A spring balancer pulls on the robot's lower arm through one pin. Design the pin.

Distances run inward from the arm's outer face. The arm has 40 mm bores from 0 to 136 mm and from 190 to 210 mm. In the gap sits the balancer's eye, 50 mm wide. It holds two needle bearings without inner rings, for a 40 mm shaft, each 20 mm wide and centred 11 mm either side of the eye's middle.

The pull reaches 24 kN, and the eye swings through about 175° with every full stroke of the arm. At the outer face there is a recess 58 mm across and 10 mm deep under a cover. Beyond the inner face a fixed stop passes 14 mm away.

A fitter must be able to draw the pin outward. The bearings are greased. 1,000 a year.

The needles roll straight on the pin, so its surface is a bearing race. That decides the steel: 16MnCr5, turned, case hardened and ground to 39.96 mm, which also slides through both 40 mm bores.

I check bending with each support taken 10 mm inside its bore. Each side carries 12 kN at 37 − 11 = 26 mm, which is 312 N m, or 50 MPa. The short inner bore sees 12,000 / (20 × 40) = 15 MPa.

A head of 56 × 7 mm fits the recess under the cover and stops the pin going inward. At the other end a circlip sits in a groove 210.3 mm from the head, which with the clip's own 0.1 mm in the groove leaves 0.4 mm of play. The pin ends 6 mm beyond the arm's face, well short of the passing stop.

With the balancer's pull held off the pin and the circlip off, the pin is free to come out from the cover's side. The head lies 3 mm below the recess's rim with only 1 mm round it, so a plain one would give a fitter nothing to pull on. It therefore has an M12 thread in the centre, 20 mm deep, for a slide hammer. The thread is masked during case hardening, so that it stays soft.

CAD program (OpenSCAD, mm):

```openscad
/* Rod pin. */

$fn = 96;
eps = 0.01;

slip = 0.04;  // comes off the pin's diameter
pin_play = 0.3;

// DIN 471
clip_shaft = 40;
clip_groove = 37.5;
clip_width = 1.85;

pin_faces = [-328, -118];

grip = pin_faces[1] - pin_faces[0];
head_d = 56;
head_h = 7;
edge = 0.3;

d = clip_shaft - slip;
groove = grip + pin_play;
end = grip + round(3.3 * clip_width);

// A round body about z; square outside corners are chamfered.
module body() {
    rotate_extrude()
        polygon([
            [0, -head_h],
            [head_d / 2 - edge, -head_h],
            [head_d / 2, -head_h + edge],
            [head_d / 2, -edge],
            [head_d / 2 - edge, 0],
            [d / 2, 0],
            [d / 2, groove - edge],
            [d / 2 - edge, groove],
            [clip_groove / 2, groove],
            [clip_groove / 2, groove + clip_width],
            [d / 2 - edge, groove + clip_width],
            [d / 2, groove + clip_width + edge],
            [d / 2, end - edge],
            [d / 2 - edge, end],
            [0, end]
        ]);
}

// A thread of that depth, down from z = 0; the tap drill goes three pitches further.
module tapped(size, pitch, depth) {
    drill = depth + 3 * pitch;
    r = round((size - pitch + 0.01) * 10) / 10 / 2;
    rotate_extrude()
        polygon([
            [0, -drill - 0.6 * r],
            [r, -drill],
            [r, -depth],
            [size / 2, -depth],
            [size / 2, eps],
            [0, eps]
        ]);
}

difference() {
    body();
    // draws the pin out; masked during case hardening
    translate([0, 0, -head_h])
        rotate([180, 0, 0])
            tapped(size = 12, pitch = 1.75, depth = 20);
}
```
